A seal ring on a brass poppet shuts off compressed air in a vacuum ejector. Heights count from the lower end of the valve sleeve, where the seat is.

- Seat: the edge of a 4.2 mm throat, opened to 4.5 mm at height 0
- Poppet groove when shut: from 1.5 mm below to 0.3 mm above height 0, on a 2.2 mm core, between a 4.1 mm flange below and a 3.7 mm flange above
- The poppet goes through the throat from above; the ring is fitted afterwards, from below, over the 4.1 mm flange
- It moves 1.2 mm down to open, in a well 6.8 mm across at height 0 and 6.6 mm across 2.8 mm below it
- Closing force about 9 N at 0.7 MPa, less the drag of the poppet's O-rings
- The air stream must not pull the ring out
- Dry air without oil, 5 to 50 °C
- Two per product, 60,000 a year

A ring wide enough to close the 4.5 mm seat cannot pass the 4.2 mm throat, so it has to stretch over the poppet's head once the poppet is in place. Its 2.1 mm hole must open to 4.1 mm, nearly double, which moulded NBR can do.

In the groove it sits tight both ways: the 2.1 mm hole grips a 2.2 mm core, and the 1.9 mm height is squeezed into 1.8 mm. That leaves no loose edge under the flanges for the air to lift.

The outside is 5.4 mm, which covers the seat edge by 0.45 mm all round and still leaves 0.6 mm to the wall of the well for the flow. The upper outside is a cone, from 5.4 to 3.6 mm over 0.6 mm of height. It meets the seat edge as a narrow line and sinks in by about 0.05 mm, so the small closing force is concentrated there.

CAD program (CadQuery, mm):

```python
"""Seat ring. Stretched over the poppet's head, it lies deep and tight between two flanges; its cone meets the seat"""

import cadquery as cq

THROAT_D = 4.2
WAIST_D = 2.2
SEAT_GROOVE = (-1.5, 0.3)


def grown(ends, by):
    return ends[0] - by, ends[1] + by


def turn(corners):
    """Revolves (diameter, height) corners about z."""
    return (
        cq.Workplane("XZ")
        .polyline([(d / 2, z) for d, z in corners])
        .close()
        .revolve(360, (0, 0, 0), (0, 1, 0))
    )


low, high = grown(SEAT_GROOVE, 0.05)
ring = turn([(WAIST_D - 0.1, low), (THROAT_D + 1.2, low), (THROAT_D + 1.2, high - 0.6), (THROAT_D - 0.6, high), (WAIST_D - 0.1, high)])

result = ring
```
